- Carries a drone's battery, which is strapped on at the bench and then slid in from the tail.
- Pack: 160 wide, 210 long, 58 mm high, 4 kg. It must not touch bare metal; 1.5 mm silicone strips are available.
- Two 25 x 2 mm straps go round pack and tray, 50 mm either side of the middle.
- Two fixed rails, 180 mm long, have facing grooves 2.5 mm high. The rails' inner faces are 171 mm apart and the groove floors 186.8 mm.
- Behind the rails the tray slides in between two posts with 196 mm between them.
- A 3 mm spring pin drops through the right-hand groove, as seen from the nose, at mid-length, 91 mm from the centreline.
- The tray must stop by itself when fully in.
- Hardest pull-up with an empty tank: 150 N on the pack.
- Changed by hand, in gloves, at every refill.
- 200 a year; wet and dusty.

A flat piece that runs in 2.5 mm grooves and needs a stop, lips and a handle is a sheet-metal job. I use 2 mm 5052, which bends well, laser-cut and folded.

The floor is 186 mm wide, so 7.5 mm of each edge sits in its groove with 0.4 mm of play at the side. Ears 4 mm wider on each side meet the rails' rear ends and stop the tray. They measure 194 mm over both, so they pass the posts with 1 mm a side, or 0.6 mm when the tray lies hard over in its grooves. When the ears have stopped the tray, a 3.4 mm notch in the right edge lies under the spring pin.

Lips at least 20 mm high at both ends stand 214 mm apart: the pack, two silicone strips and 1 mm to spare. They take the pack's push along the tray; the straps hold it down when it tends to lift. Four more silicone strips go on the floor under the pack, lengthwise beside the windows and 71 mm from the centreline, to keep it off the metal. In a pull-up the pack presses down on them with 150 N, 75 N a side, about 18 mm inside the middle of the groove. Even if the 14 mm web between the windows took all the bending, 75 x 18 = 1350 N mm on 14 x 2² / 6 = 9.3 mm³ would give 145 MPa; 5052-H32 yields at about 190 MPa. The rear lip bends back into a 33 mm handle with a 90 x 20 mm hole for gloved fingers.

Four slots, 31 x 5 mm, pass the straps close beside the pack. Two windows, 132 x 78 mm, save weight where the stiff pack needs no support.

The model, in CadQuery:

```python
"""Battery tray."""

import cadquery as cq

BATTERY = (160, 210, 58)
STRAP_Y = 50
WEBBING = (25, 2)
TRAY_PAD = (100, 10, 1.5)
TRAY_THICK, TRAY_WIDTH, TRAY_EAR, TRAY_INSIDE, TRAY_WINDOW = 2, 186, 4, BATTERY[1] + 2 * TRAY_PAD[2] + 1, (132, 78)
LIP_WIDTH, LIP_HIGH, HANDLE, HAND_HOLE = 110, 20, 33, (90, 20)
RAIL = (20, 180, 12)
LATCH_X = 91
LATCH_PIN = 3

TRAY_FLAT = TRAY_INSIDE / 2 - TRAY_THICK  # where the lips' bends begin


def tray_floor():
    half, end = TRAY_WIDTH / 2, TRAY_FLAT - 2
    side = [(LIP_WIDTH / 2, -TRAY_FLAT), (LIP_WIDTH / 2, -end), (half - 4, -end), (half, 12 - end), (half, RAIL[1] / 2), (half + TRAY_EAR, RAIL[1] / 2), (half + TRAY_EAR, end - 3),
            (half + TRAY_EAR - 3, end), (LIP_WIDTH / 2, end), (LIP_WIDTH / 2, TRAY_FLAT)]
    return cq.Workplane("XY").polyline(side + [(-x, y) for x, y in side[::-1]]).close().extrude(TRAY_THICK)


def tray_lips():
    """The front lip, the rear lip and the handle, bent from one strip."""
    t, inside = TRAY_THICK, TRAY_INSIDE / 2
    return (
        cq.Workplane("YZ")
        .moveTo(-inside - t, LIP_HIGH)
        .lineTo(-inside - t, 2 * t)
        .tangentArcPoint((2 * t, -2 * t))
        .lineTo(TRAY_FLAT, 0)
        .tangentArcPoint((2 * t, 2 * t))
        .lineTo(inside + t, LIP_HIGH)
        .tangentArcPoint((t, t))
        .lineTo(inside + 2 * t + HANDLE, LIP_HIGH + t)
        .lineTo(inside + 2 * t + HANDLE, LIP_HIGH + 2 * t)
        .lineTo(inside + 2 * t, LIP_HIGH + 2 * t)
        .tangentArcPoint((-2 * t, -2 * t))
        .lineTo(inside, 2 * t)
        .tangentArcPoint((-t, -t))
        .lineTo(-TRAY_FLAT, t)
        .tangentArcPoint((-t, t))
        .lineTo(-inside, LIP_HIGH)
        .close()
        .extrude(LIP_WIDTH / 2, both=True)
        .faces(">Y").edges("|Z").fillet(5)
        .edges("|Y").edges("<Y").fillet(5)
    )


t, inside = TRAY_THICK, TRAY_INSIDE / 2

latch_slot = (
    cq.Workplane("XY")
    .center(TRAY_WIDTH / 2, 0)
    .slot2D(2 * (TRAY_WIDTH / 2 - LATCH_X + 0.2) + LATCH_PIN + 0.4, LATCH_PIN + 0.4)
    .extrude(t)
)
strap_slots = (
    cq.Workplane("XY")
    .rarray(BATTERY[0] + WEBBING[1], 2 * STRAP_Y, 2, 2)
    .slot2D(WEBBING[0] + 1 + 2 * WEBBING[1] + 1, 2 * WEBBING[1] + 1, 90)
    .extrude(t)
)
windows = (
    cq.Workplane("XY")
    .rarray(1, 2 * (STRAP_Y - 4), 1, 2)
    .rect(*TRAY_WINDOW)
    .extrude(t)
    .edges("|Z").fillet(12)
)
hand_hole = (
    cq.Workplane("XY")
    .center(0, inside + 2 * t + HANDLE / 2)
    .slot2D(*HAND_HOLE)
    .extrude(LIP_HIGH + 2 * t)
)

result = (
    tray_floor()
    .union(tray_lips())
    .cut(latch_slot)
    .cut(strap_slots)
    .cut(windows)
    .cut(hand_hole)
)
```
